We need the front of a toy astronaut's torso, which houses a camera's pan drive. Datum: pan axis x = y = 0, floor z = 0, front -y. 100,000 a year, indoors.

It meets the back half at y = 0: half width 21 at z 50, 26 at z 83, 15 at the top, z 95.4. The back's screw tubes have 4.5 mm seats at x ±15.3, z 88, floor y -8.5. Two more 2 mm screws arrive at x ±15.5, z 51.5, through the leg posts.

Between the halves lie:
- neck: 10 mm journal, 12.6 collar resting at z 94.8, 14 flange below z 93.1; up to 175 N sideways;
- arm pegs along x at z 82.3: 7.3 neck, 10.6 flange at x 22.7 to 25.5, lug of radius 8 and width 8 swinging 90° each way, 5 mm stub with a 1.5 O-ring to x 19.7;
- leg posts: x 12.8 to 18, y ±4, top z 54.4;
- a 1 mm board at z 49.8, half width 10.5, front edge y -16.

It should look like a space suit.

Everything this half holds is laid in from the front, so every seat is open at the parting plane. That also lets one straight pull along y form them all. I mould it in ABS with a 1.8 mm wall.

The neck runs in a 10.3 mm bore through the top wall. Below the dish about 1.2 mm of wall is left, so 175 N gives 175 / (10 x 1.2) = 15 MPa, which ABS carries.

Ribs at the shoulders hold the pegs' stubs, and their roofs stop the lugs. The O-ring glands are eased at the seam so that closing does not nip the rings. The leg sockets have 0.02 mm a side, and a shelf at z 51.7 to 53.4 holds each post again near its top, so the legs cannot rock.

Four 4.3 mm bosses take the screws. The upper pair enters the back's seats and aligns the halves.

Suit lines and dummy vents are sunk only 0.5 mm, which leaves 1.3 mm of wall. Belt and buckle stand proud.

CAD program (build123d, mm):

```python
"""Torso front."""

from bisect import bisect
from functools import cache
from itertools import accumulate
from math import copysign, cos, dist, hypot, pi, radians, sin, tan
from build123d import *

WALL = 1.8
DRAFT = 1.5
BOSS_DRAFT = 0.7
FINE_DRAFT = 0.55
PLAY = 0.1  # a side, where mouldings locate each other
RUN = 0.3  # on the diameter of a running fit
SNUG = 0.02  # a side, where a moulding must not rock
LEAD_IN = 0.3
PILOT_D, PILOT_DEPTH, PILOT_DRAFT = 1.6, 7, 0.6
BOSS_D = 4.3
SHOULDER_Z = 82.3
LEG_X = 18
INLET_Z, INLET_T = 49.8, 1
INLET_OUTLINE = [(10.5, -16), (10.5, 19), (5, 19), (5, 24.4)]
PAN_FACE_Z = 72.7
JOURNAL_D = 10
TORSO = [
    (40.3, 6.5, 12, 12, 2.6, 0.5, 0, 0),
    (41.7, 9.3, 17, 17.5, 2.4, 0.3, 0, 0),
    (44.7, 14.5, 19.8, 21.5, 2.2, 0, -0.5, 0),
    (47.7, 19.3, 21.2, 24, 2.2, 0, -1.5, 0),
    (50.5, 21.4, 21.4, 25.2, 2.2, 0, -2.5, 0),
    (54.5, 21, 21.2, 25.6, 2.2, 0, -3.4, 0),
    (57, 21.9, 22.3, 26.2, 2.2, 0, -3.2, 0),
    (60, 22.5, 23.1, 26.4, 2.2, 0, -2.4, 0),
    (65.5, 22.9, 23.4, 26.4, 2.2, 0, -1, 0),
    (70.5, 24.2, 23.6, 26.4, 2.1, 0, -0.5, 0),
    (73, 24.9, 24.4, 26.4, 2.1, 0, -0.5, 0.5),
    (76, 25.6, 25.8, 26.4, 2.1, 0, -0.5, 1.2),
    (83, 26.1, 26.4, 26.2, 2.1, 0, 0, 1.3),
    (89, 25.6, 25.3, 25.4, 2.1, 0, 0, 0.6),
    (92, 24.2, 23.4, 24, 2.2, 0, 0, 0),
    (94.3, 21, 19.8, 21, 2.3, -0.2, 0, 0),
    (95.4, 15, 13.5, 14.5, 2.4, -0.35, 0, 0),
]
TORSO_TOP = TORSO[-1][0]
NECK_DISH_D, NECK_DISH_Z = 25, 94.8
BACK_FULLNESS = 2.5
BELT_Z, BELT_X, BELT_T = 52.8, 20.9, 2.4
BELT_FRONT, BELT_BACK = (20.6, -3, 1.8), (24.5, 0, 2.4)  # depth, sag and half height in the middle
BELT_HALF = 2.7
BELT_SECTION = [(0, -1), (0.75, -0.75), (1, 0), (0.75, 0.75), (0, 1), (-0.75, 0.75), (-1, 0), (-0.75, -0.75)]
BUCKLE_Z, BUCKLE_D, BUCKLE_Y = 51.6, 7.6, -23.9
LINE_W, LINE_DEPTH = 0.8, 0.5
CREASE_W = 1.1  # between belly and belt
CHEST_LINE = [(7.3, 53.4), (8.1, 70), (3.9, 74.3), (4.5, 91.2), (10, 93.9), (10, 96)]
HIP_LINE = [(7, 42.8), (9.2, 45.3), (13.2, 47.4)]
VENT_X, VENT_Z, VENT_PITCH, VENT = 13, 62.7, 3.6, (6.6, 2.1)
SHOULDER_RING = [(21, 12.4), (24.9, 11.8), (26.2, 10.3), (26.9, 8.7), (27, 7.9), (27.7, 7.6), (27.9, 6.5), (28.3, 6.2), (28.4, 0)]  # x, radius
RING_NOTCH_Y, RING_NOTCH_H = -9.3, 10
SHOULDER_SEAT_X, SHOULDER_STUB_X, SHOULDER_GLAND_X = 25.6, 19.7, 20.7
STUB_D = 5
SHOULDER_GLAND_D = 7.4
SADDLE_HALF = 5.2  # of the rib that carries the stub
CHEST_SCREW, CHEST_JOINT_Y = (15.3, 88), -8.5
HIP_SCREW, HIP_SHELF_Z = (15.5, 51.5), (51.7, 53.4)  # the shelf holds the top of the leg's post
CHEST_PILOT, HIP_PILOT = 10, 9  # cored down to the wall
RAIL_T = 1.2
CREASE_GAP = 18  # only on the back half: the crease's break behind the pan motor's wire cover
PEG_D, PEG_FLANGE_D, PEG_FLANGE_T, PEG_LUG_R, PEG_LUG_W = 7.6, 10.6, 2.8, 8, 8
HIP_POST_W, HIP_POST_L, HIP_POST_TOP = 5.2, 8, 54.4
X, Y, Z = Vector(1, 0, 0), Vector(0, 1, 0), Vector(0, 0, 1)
FRONT, BACK = -1, 1
FAR = 60


def peg(start, way, d, length, draft=0.0):
    """A peg or core pin that is d across at its start, and widens by the draft."""
    plane = Plane(start, z_dir=way)
    if draft:
        return Solid.make_cone(d / 2, d / 2 + length * tan(radians(draft)), length, plane)
    return Solid.make_cylinder(d / 2, length, plane)


def block(x, y, z):
    """A box between three pairs of coordinates."""
    (x0, x1), (y0, y1), (z0, z1) = sorted(x), sorted(y), sorted(z)
    return Solid.make_box(x1 - x0, y1 - y0, z1 - z0, Plane((x0, y0, z0)))


def wall_along_y(outline, start, end, draft=0.0):
    """An outline in x and z, drawn from one y to another; it widens by the draft."""
    with BuildPart() as wall:
        with BuildSketch(Plane.XZ.offset(-start)):
            with BuildLine():
                Polyline(outline, close=True)
            make_face()
        face = wall.pending_faces[0]
        face = face if face.normal_at().Y * (end - start) > 0 else -face
        extrude(face, abs(end - start), taper=-draft)
    return wall.part


def oblong(x, z):
    return [(x[0], z[0]), (x[1], z[0]), (x[1], z[1]), (x[0], z[1])]


def turned(profile, axis, through=(0, 0, 0)):
    """A profile of (distance along the axis, radius), revolved about that axis."""
    across = Z if abs(axis.Z) < 0.5 else Y
    corners = [Vector(through) + axis * along + across * r for along, r in profile]
    return Solid.revolve(Face(Wire.make_polygon(corners)), 360, Axis(through, axis))


def pilot(mouth, way, depth=PILOT_DEPTH, d=PILOT_D):
    """The cored hole of a thread-forming screw, with its lead-in; it has its size 2.5 in."""
    top, foot = (d / 2 + (2.5 - along) * tan(radians(PILOT_DRAFT)) for along in (LEAD_IN, depth))
    return turned([(-0.1, 0), (-0.1, top + LEAD_IN + 0.1), (LEAD_IN, top), (depth, foot), (depth, 0)], way, mouth)


def gland(start, end, d, centre):
    """A split O-ring gland along x; its edges at the parting are eased, so that closing does not nip the ring."""
    r, ease = d / 2, 0.35 * d / 2
    with BuildPart() as bore:
        with BuildSketch(Plane.YZ.offset(start)):
            Circle(r)
            Polygon((0, -1.15 * r), (ease, -0.9 * r), (ease, 0.9 * r), (0, 1.15 * r), (-ease, 0.9 * r), (-ease, -0.9 * r), align=None)
        extrude(amount=end - start)
    return bore.part.translate(centre)


def section(row, out, spans):
    """Half an outline, from the parting plane round to it again; it leans in by the draft."""
    z, u0, u1, depth, fullness, tilt, sag, hollow = row
    across, past = (X if out.Y else Y), 0.3
    half, lean = (u1 - u0) / 2, tan(radians(DRAFT)) * depth
    fine = []
    for k in range(401):
        turn = k * pi / 400
        v = sin(turn) ** (2 / fullness) if 0 < k < 400 else 0
        u = (half - lean * v) * copysign(abs(cos(turn)) ** (2 / fullness), cos(turn))
        fine.append((u + (u0 + u1) / 2, (depth + past - hollow / (1 + (u / 4) ** 2) ** 2) * v - past, z + tilt * v + sag * v * v))
    run = [0, *accumulate(dist(a, b) for a, b in zip(fine, fine[1:]))]
    points = []
    for k in range(spans + 1):
        s = run[-1] * k / spans
        i = min(bisect(run, s), 400) - 1
        u, reach, height = (a + (b - a) * (s - run[i]) / (run[i + 1] - run[i]) for a, b in zip(fine[i], fine[i + 1]))
        points.append(across * u + out * reach + Z * height)
    ends = [(across * -lean + (out * (depth + past) + Z * tilt) * way).normalized() * (run[-1] / spans) for way in (1, -1)]
    curve = Edge.make_spline(points, ends, parameters=list(range(spans + 1)), scale=False)
    return Wire([curve, Edge.make_line(points[-1], points[0])])


def even(rows, count):
    """Rows at even steps, on curves that pass through the given ones without overshooting."""
    steps = [hypot(b[0] - a[0], max(abs(v - u) for u, v in zip(a[1:4], b[1:4]))) for a, b in zip(rows, rows[1:])]
    rates = [[(v - u) / h for u, v in zip(a, b)] for a, b, h in zip(rows, rows[1:], steps)]
    slopes = [rates[0], *([2 * p * q / (p + q) if p * q > 0 else 0 for p, q in zip(a, b)] for a, b in zip(rates, rates[1:])), rates[-1]]
    laid = []
    for i in range(count):
        s, k = i * sum(steps) / (count - 1), 0
        while k < len(steps) - 1 and s > steps[k]:
            s, k = s - steps[k], k + 1
        t, h = s / steps[k], steps[k]
        laid.append([(1 + 2 * t) * (1 - t) ** 2 * a + t * (1 - t) ** 2 * h * p + t * t * (3 - 2 * t) * b + t * t * (t - 1) * h * q
                     for a, b, p, q in zip(rows[k], rows[k + 1], slopes[k], slopes[k + 1])])
    return laid


def inset(rows, wall, closed):
    """The rows of the surface that lies one wall further in; closed ends move in too."""
    low, high, inner = rows[0][0], rows[-1][0], []
    for k, row in enumerate(rows):
        a, b = rows[max(k - 1, 0)], rows[min(k + 1, len(rows) - 1)]
        lift = wall * (1 - 2 * (row[0] - low) / (high - low)) if closed else 0
        moved = []
        for column, way in ((1, -1), (2, 1), (3, 1)):
            slope = way * (b[column] - a[column]) / (b[0] - a[0])
            moved.append(row[column] - way * wall * max(hypot(1, slope) - slope * lift / wall, 0.5))
        inner.append((row[0] + lift, *moved, *row[4:]))
    return inner


def half_body(rows, out, wall=0.0, closed=True, count=0, spans=14):
    """Half a sculpted body on the side `out` of its parting plane, smooth through count sections, or else creased at each row.
    A row is z, two edges at the parting, depth, fullness (2 is an ellipse), and tilt, sag and hollow at full depth."""
    rows = [(*row, 0, 0, 0)[:8] for row in rows]
    rows = inset(rows, wall, closed) if wall else rows
    whole = Solid.make_loft([section(row, out, spans) for row in (even(rows, count) if count else rows)], ruled=not count)
    return whole.split(Plane((0, 0, 0), z_dir=out), Keep.TOP)


@cache
def trunk(side, wall=0.0):
    """Chest, waist and pelvis."""
    if side == FRONT:
        rows = [(z, -half, half, front, n, tilt, sag, hollow) for z, half, front, _, n, tilt, sag, hollow in TORSO]
    else:
        rows = [(z, -half, half, back, BACK_FULLNESS, tilt) for z, half, _, back, _, tilt, _, _ in TORSO]
    return half_body(rows, Y * side, wall, count=32, spans=24 if side == FRONT else 14)


def belt_station(side, angle):
    """A point on the belt's middle line, and its half height there."""
    depth, sag, middle_half = BELT_FRONT if side == FRONT else BELT_BACK
    fullness = 2.2 if side == FRONT else BACK_FULLNESS
    c, s = cos(radians(angle)), sin(radians(angle))
    r = (abs(c / BELT_X) ** fullness + abs(s / depth) ** fullness) ** (-1 / fullness)
    v = (r * s / depth) ** 2
    return Vector(r * c, side * r * s, BELT_Z + sag * v), BELT_HALF + (middle_half - BELT_HALF) * v


def belt(side):
    hoops = []
    for angle in range(-15, 196, 15):
        middle, half = belt_station(side, angle)
        plane = Plane(middle, x_dir=Z, z_dir=(-sin(radians(angle)), side * cos(radians(angle)), 0))
        points = [plane.from_local_coords((half * p, side * BELT_T * q)) for p, q in BELT_SECTION]
        hoops.append(Wire(Edge.make_spline(points, periodic=True, parameters=list(range(len(points) + 1)))))
    return Solid.make_loft(hoops).split(Plane((0, 0, 0), z_dir=Y * side), Keep.TOP)


def waist_crease(side):
    """The groove over the belt, under which the belly tucks."""
    edge = [(middle.X, middle.Z + half + 0.1) for middle, half in (belt_station(side, angle) for angle in range(20, 161, 20))]
    edge = [(BELT_X + 3, BELT_Z + BELT_HALF + 0.4), *edge, (-BELT_X - 3, BELT_Z + BELT_HALF + 0.4)]
    with BuildPart() as crease:
        for y in (0, FAR / 2):
            lean = y * tan(radians(BOSS_DRAFT))
            with BuildSketch(Plane.XZ.offset(-side * y)):
                with BuildLine():
                    low, high = (Spline([(x, z + rise) for x, z in edge]) for rise in (-lean, CREASE_W + lean))
                    Line(low @ 0, high @ 0)
                    Line(low @ 1, high @ 1)
                make_face()
        loft(ruled=True)
        add(trunk(side, LINE_DEPTH), mode=Mode.SUBTRACT)
        if side == BACK:
            add(wall_along_y(oblong((-CREASE_GAP / 2, CREASE_GAP / 2), (BELT_Z, PAN_FACE_Z)), FAR / 2, 0, DRAFT), mode=Mode.SUBTRACT)
    return crease.part


def shoulder_ring(side, hand):
    with BuildPart() as ring:
        add(turned([(SHOULDER_RING[0][0], 0), *SHOULDER_RING], X * hand, (0, 0, SHOULDER_Z)))
        add(block((-FAR, FAR), (0, side * FAR), (0, 2 * FAR)), mode=Mode.INTERSECT)
        notch = (SHOULDER_Z - RING_NOTCH_H / 2, SHOULDER_Z + RING_NOTCH_H / 2)
        add(block((-FAR, FAR), (side * abs(RING_NOTCH_Y), side * FAR), notch), mode=Mode.SUBTRACT)
    return ring.part


@cache
def torso_skin(side):
    with BuildPart() as skin:
        add(trunk(side))
        add(waist_crease(side), mode=Mode.SUBTRACT)
        add(belt(side))
        add([shoulder_ring(side, hand) for hand in (-1, 1)])
    return skin.part


def shoulder_seat(hand):
    """Bore, flange pocket and O-ring gland of an arm's peg; the pocket's lower half is wider, for the lug."""
    centre, floor, back = (0, 0, SHOULDER_Z), SHOULDER_SEAT_X, SHOULDER_SEAT_X - PEG_FLANGE_T - 0.4

    def pocket(r):
        return turned([(back - 0.1, 0), (back + 0.1, r), (floor - 0.1, r), (floor + 0.1, 0)], X * hand, centre)

    with BuildPart() as seat:
        add(pocket(PEG_LUG_R + 0.3))
        add(block((-FAR, FAR), (-FAR, FAR), (0, SHOULDER_Z + PEG_LUG_W / 2)), mode=Mode.INTERSECT)
        add(pocket(PEG_FLANGE_D / 2 + 0.3))
        for start, d in ((floor - 1, PEG_D), (SHOULDER_STUB_X - 1, STUB_D + RUN)):
            add(peg((hand * start, 0, SHOULDER_Z), X * hand, d, 5))
        add(gland(hand * SHOULDER_GLAND_X, hand * (back + 0.5), SHOULDER_GLAND_D, centre))
    return seat.part


def shoulder_ribs(side):
    """The saddles that carry the stubs of the arms' pegs, each with a roof out to the wall that stops the lug."""
    inner, outer = SHOULDER_STUB_X, SHOULDER_SEAT_X - PEG_FLANGE_T - 0.6
    low, roof, top = SHOULDER_Z - SADDLE_HALF, SHOULDER_Z + PEG_LUG_W / 2, SHOULDER_Z + SADDLE_HALF
    outline = [(inner, low), (outer, low), (outer, roof - 0.1), (FAR / 2, roof - 0.1), (FAR / 2, top), (inner, top)]
    if side == BACK:  # a web joins it to the screw's tube
        outline[-1:] = [(CHEST_SCREW[0], top), (CHEST_SCREW[0], roof), (inner, roof)]
    return [wall_along_y([(hand * x, z) for x, z in outline], 0, side * 24, BOSS_DRAFT) for hand in (-1, 1)]


def hip_shelves(side):
    """From the board's rails to the wall: they tie the hip bosses and close round the tops of the legs' posts."""
    return [wall_along_y(oblong((hand * (INLET_OUTLINE[0][0] + 0.5), hand * FAR / 2), HIP_SHELF_Z), 0, side * FAR / 2, BOSS_DRAFT) for hand in (-1, 1)]


def hip_slot(side, hand):
    """A snug socket for the leg's post, with a lead-in."""
    outline = oblong((hand * (LEG_X - HIP_POST_W - SNUG), hand * (LEG_X + SNUG)), (40, HIP_POST_TOP + 1))
    return wall_along_y(outline, side * (HIP_POST_L / 2 + SNUG), -side, BOSS_DRAFT) + wall_along_y(outline, side * 0.5, -side * 0.1, 30)


def neck_bore(side):
    """The post's upper bearing, in a shallow dish whose floor rises by the draft."""
    with BuildPart() as bore:
        add(wall_along_y(oblong((-FAR, FAR), (NECK_DISH_Z, TORSO_TOP + 1)), -side * 0.5, side * NECK_DISH_D, -FINE_DRAFT))
        add(peg((0, 0, 0), Z, NECK_DISH_D, 2 * FAR), mode=Mode.INTERSECT)
        add(peg(Z * (TORSO_TOP - 4), Z, JOURNAL_D + RUN, 4))
    return bore.part


def inlet_rails(side):
    """Two grooved rails that the inlet board slides in."""
    (half, front), (_, back) = INLET_OUTLINE[:2]
    z = (INLET_Z - PLAY, INLET_Z + INLET_T + PLAY)
    with BuildPart() as rails:
        for hand in (-1, 1):
            x = (hand * (half - 1), hand * (half + PLAY + RAIL_T))
            add(wall_along_y(oblong(x, (z[0] - RAIL_T + 0.1, z[1] + RAIL_T - 0.1)), 0, side * FAR / 2, BOSS_DRAFT))
        end = front - 2 * PLAY if side == FRONT else back + 2 * PLAY
        add(wall_along_y(oblong((-half - 2 * PLAY, half + 2 * PLAY), z), end, -side, BOSS_DRAFT), mode=Mode.SUBTRACT)
    return rails.part


def both_hands(point):
    return [(hand * point[0], point[1]) for hand in (-1, 1)]


def chest_relief():
    """Panel lines, the rims of the leg openings and three dummy vents each side, sunk evenly into the front."""
    with BuildPart() as relief:
        for line, half, draft in ((CHEST_LINE, LINE_W / 2 - 0.15, FINE_DRAFT), (HIP_LINE, LINE_W, 0)):
            add(wall_along_y([(x - half, z) for x, z in line] + [(x + half, z) for x, z in line[::-1]], -6, -FAR / 2, draft))
        with BuildSketch(Plane.XZ.offset(6)):
            with Locations((VENT_X, VENT_Z)), GridLocations(0, VENT_PITCH, 1, 3):
                SlotOverall(*VENT, rotation=4)
        extrude(amount=24, dir=-Y)
        mirror(about=Plane.YZ)
        add(trunk(FRONT, LINE_DEPTH), mode=Mode.SUBTRACT)
    return relief.part


seats = [(x, CHEST_JOINT_Y, z) for x, z in both_hands(CHEST_SCREW)] + [(x, -HIP_POST_L / 2, z) for x, z in both_hands(HIP_SCREW)]
with BuildPart() as fittings:
    add([peg(seat, -Y, BOSS_D, 20, BOSS_DRAFT) for seat in seats])
    add([inlet_rails(FRONT), *hip_shelves(FRONT), *shoulder_ribs(FRONT)])
    add(trunk(FRONT, WALL / 2), mode=Mode.INTERSECT)
with BuildPart() as front:
    add(torso_skin(FRONT))
    add(chest_relief(), mode=Mode.SUBTRACT)
    r = BUCKLE_D / 2
    buckle = [(-3.6, 0), (-3.6, r), (-0.7, r), (-0.2, r - 0.3), (0, r - 0.9), (0, r - 1.5), (-0.3, r - 2.1), (-0.9, r - 2.7), (-1, 0)]
    add(turned(buckle, -Y, (0, BUCKLE_Y, BUCKLE_Z)))
    add(trunk(FRONT, WALL), mode=Mode.SUBTRACT)
    add(fittings.part)
    add([neck_bore(FRONT), *(cut for hand in (-1, 1) for cut in (shoulder_seat(hand), hip_slot(FRONT, hand)))], mode=Mode.SUBTRACT)
    add([pilot(seat, -Y, depth) for seat, depth in zip(seats, [CHEST_PILOT] * 2 + [HIP_PILOT] * 2)], mode=Mode.SUBTRACT)

result = front.part
```
